When our 230 V circuit breaker opens a fault of up to 6,000 A, the arc has to be cut into short pieces. Twelve of these plates do that, standing in a row at 1.8 mm pitch with at least 1 mm of air between them.

The arc comes down from above, between two upright metal strips 7.6 mm wide, one beyond each end of the row and centred on it. The plates should draw it in. Each short arc opposes the supply with 25 to 30 V, and the supply's crest is 325 V.

Two insulating cheeks, 0.8 mm thick with inner faces 13.4 mm apart, carry the plates. For each plate, each cheek has two slots 0.8 mm wide and 2.4 mm high, centred 4 mm above and below the plate's middle. The plates must stay put without other parts. The chamber is 15.7 mm high and 15.4 mm wide. Breakers may lie in store for years. We need 24 million plates a year.

Twelve plates make 13 arcs, which oppose with 13 x 25 = 325 V at the least, just the supply's crest. The plates are steel because iron draws an arc towards itself. They are blanked from DC01 strip and nickel plated against rust.

A thickness of 0.8 mm fills the cheek's slot and leaves 1.0 mm of air at the 1.8 mm pitch. The body is 13.4 x 15.5 mm, so it fits between the cheeks and clears the chamber's height by 0.2 mm.

The notch opens upward. Its mouth is 8.4 mm wide, more than the 7.6 mm strips, so an arc from anywhere on them finds it. It narrows to 1.6 mm and ends 8.25 mm down. With iron on both sides and below, the arc is pulled to the bottom, where 7.25 mm of solid plate remains.

Two tabs on each side, 2.5 mm high, press into the 2.4 mm slots and hold by that 0.1 mm. They stand out 0.8 mm, flush with the cheek's outer face.

The model, in OpenSCAD:

```openscad
// Splitter plate. The notch opens along Y, toward the contacts.

$fn = 96;

PLATE_T = 0.8;
PLATE_W = 13.4;
PLATE_L = 15.5;
CHEEK_T = 0.8;
TAB_W = 2.5;
TAB_PITCH = 8;

mouth = [4.2, PLATE_L / 2];
throat = [0.8, 2];
slot_l = 5;
eps = 0.01;

module rounded_rectangle(w, l, r) {
    offset(r = r)
        square([w - 2 * r, l - 2 * r], center = true);
}

module notch() {
    polygon([
        [-mouth.x, mouth.y], [-throat.x, throat.y],
        throat, mouth,
        [mouth.x, mouth.y + eps], [-mouth.x, mouth.y + eps]
    ]);
    translate([0, throat.y])
        hull()
            for (s = [-1, 1])
                translate([0, s * (slot_l / 2 - throat.x)])
                    circle(r = throat.x);
}

module plate() {
    linear_extrude(height = PLATE_T, center = true)
        difference() {
            union() {
                rounded_rectangle(PLATE_W, PLATE_L, 0.6);
                for (s = [-1, 1])
                    translate([0, s * TAB_PITCH / 2])
                        rounded_rectangle(PLATE_W + 2 * CHEEK_T, TAB_W, PLATE_T / 2);
            }
            notch();
        }
}

plate();
```
